Each joint drive of a powered suit has a rod that uncouples its gears by half a turn. This part turns the rod by hand. Sizes are from the rod's axis and the shoulder where its end begins.

- Rod end: 5.96 mm diameter, 8 mm long, with a flat 1 mm above the axis over the last 7 mm.
- Behind the shoulder, the housing has a ledge 22 mm wide, centred, its top 6 mm below the axis and its front 0.5 mm back. The housing wall above it lies 3.5 mm back.
- The part must stop on this ledge at 0° and at 180°, and show which way it stands.
- Half of them carry a handle, held by two M4 screws 12.5 mm either side of the axis. Its pocket is 12.6 mm wide and 8 mm deep, and ends 16.3 mm from the axis on one side.
- Turning takes about 0.1 N m.
- Used outdoors, in mud and rain; 40 a year.

The part has to be handle, pointer and stop in one, so I mill it from 6061 and anodise it black. The body is a bar 12 mm wide and 8 mm thick, which fits the handle's pocket. One end runs out to a rounded point about 23 mm from the axis.

A heel 3 mm deep stands behind the pointed end only, from 6 mm off the axis outward. It overlaps the ledge by 2.5 mm and clears the wall by 0.5 mm. The rest passes in front of the ledge. Because the bar's edges lie 6 mm from the axis, as the ledge does, one edge of the heel lands flat at 0° and the other at 180°.

An M3 set screw goes in from the top edge and presses on the rod's flat. Both M4 holes are in every lever, so one part serves with or without the handle.

CAD program (build123d, mm):

```python
"""Release lever. One end is a pointer. The heel under it lands on the housing's ledge, on one side in gear and on the other released."""

from build123d import *

LEAD = 0.4  # lead-in of seats and shaft ends
LEVER_SEAT = 6
LEVER = (8, 32, 12)
POINTER = 25
LEVER_HEEL = 3
GRIP_SCREW = 12.5
BELOW = (Align.CENTER, Align.CENTER, Align.MAX)
FLIP = Rot(180, 0, 0)
AXIS = [(0, 0)]


def holes(spots, d, start, end, lead=0.0, plane=Plane.XY):
    """Holes along the plane's z from start to end, with a lead-in at start."""
    way = FLIP if end > start else Pos()
    with Locations(*[plane.location * Pos(*spot, start) * way for spot in spots]):
        Cylinder(d / 2, abs(end - start), align=BELOW, mode=Mode.SUBTRACT)
        if lead:
            Cone(d / 2, d / 2 + lead, lead, align=BELOW, mode=Mode.SUBTRACT)


def block(xs, ys, zs, mode=Mode.ADD, turn=0):
    with Locations(Rot(0, 0, turn) * Pos(xs[0], ys[0], zs[0])):
        Box(xs[1] - xs[0], ys[1] - ys[0], zs[1] - zs[0], align=Align.MIN, mode=mode)


def span(width):
    return (-width / 2, width / 2)


def outline(points, plane=Plane.XY, radius=0.0):
    with BuildSketch(plane, mode=Mode.PRIVATE) as sketch:
        Polygon(*points, align=None)
        if radius:
            fillet(sketch.vertices(), radius)
    return sketch.sketch


GRIP_SCREWS = [(-GRIP_SCREW, 0), (GRIP_SCREW, 0)]

thick, (tail, neck), (low, high) = LEVER[0], span(LEVER[1]), span(LEVER[2])
with BuildPart() as piece:
    extrude(outline([(tail, low), (neck, low), (POINTER, 0), (neck, high), (tail, high)], Plane.YZ.offset(-LEVER_HEEL), 2), thick + LEVER_HEEL)
    block((-LEVER_HEEL, 0), (tail, high), span(2 * LEVER[2]), Mode.SUBTRACT)
    holes(AXIS, LEVER_SEAT, 0, thick, LEAD, Plane.YZ)
    holes(GRIP_SCREWS, 4, -LEVER_HEEL, thick, plane=Plane.YZ)
    holes([(thick / 2, 0)], 3, high, 0)

result = piece.part
```
